A coiled signal cable hangs round one fall of a hoist's rope and comes down on top of the pulley block. It needs something to land on there, or it would slip down past the block.

The rope fall is the origin; x points to the second fall, 140 mm away. The block's flat top spans x = -16 to 156 and y = ±29, with M3 threads at (-5,±16) and (30,-12). The rope is 6.5 mm thick and enters the block through a 14 mm hole.

The coil has a mean diameter of 120 mm, is wound from 8 mm cable and weighs 0.56 kg. Its last turn drops past the block at 64 mm radius, 36° from x. The coil lands and lifts at every hoist stroke, so its soft sheath must not be scuffed or cut. Indoor use. 150 a year.

The coil is 128 mm across outside, so a 130 mm disc carries every turn and still stays well clear of the second fall.

Black acetal is smooth and lets the sheath slide. The disc is laser-cut from 5 mm sheet, which needs no tool and is ample for half a kilogram on an overhang of about 50 mm.

A 16 mm hole in the middle passes the rope. It is 2 mm wider than the block's own hole, so the rope meets the block first.

The cable's tail leaves through a round notch, 56 mm across, centred on the rim at 20°. That keeps about 6 mm between the tail and the notch. The notch's corners are rounded to 4 mm so that they cannot catch a turn. That rounds them only in plan, and the turns that land across the notch would scuff at every stroke on edges left square from face to face. So the edges of the rim and the notch are rounded to 1.5 mm on both faces, with a router after the laser. The top stays flat out to a radius of 63.5 mm, and the turns rest on it at 60 mm. Three 3.4 mm holes take the M3 screws.

The model, in CadQuery:

```python
"""Coil footer. The front fall passes its middle."""

import cadquery as cq

SHROUD_WAY = 14
FOOTER_D, FOOTER_T, FOOTER_NOTCH, FOOTER_NOTCH_ANGLE = 130, 5, 56, 20  # the coil comes down on this disc, and its tail passes the notch
FOOTER_SCREWS = [(-5, -16), (-5, 16), (30, -12)]
FOOTER_EDGE = 1.5  # rounds the rim and the notch on both faces, to spare the coil's sheath

footer = (
    cq.Workplane("XY")
    .circle(FOOTER_D / 2)
    .extrude(FOOTER_T)
    .polarArray(FOOTER_D / 2, FOOTER_NOTCH_ANGLE, 360, 1)
    .circle(FOOTER_NOTCH / 2)
    .cutBlind(FOOTER_T)
    .edges("|Z")
    .fillet(4)
    .edges("%CIRCLE")
    .fillet(FOOTER_EDGE)  # before the holes, which stay square
    .faces(">Z")
    .workplane(origin=(0, 0, 0))
    .hole(SHROUD_WAY + 2)
    .pushPoints(FOOTER_SCREWS)
    .hole(3.4)
)

result = footer
```
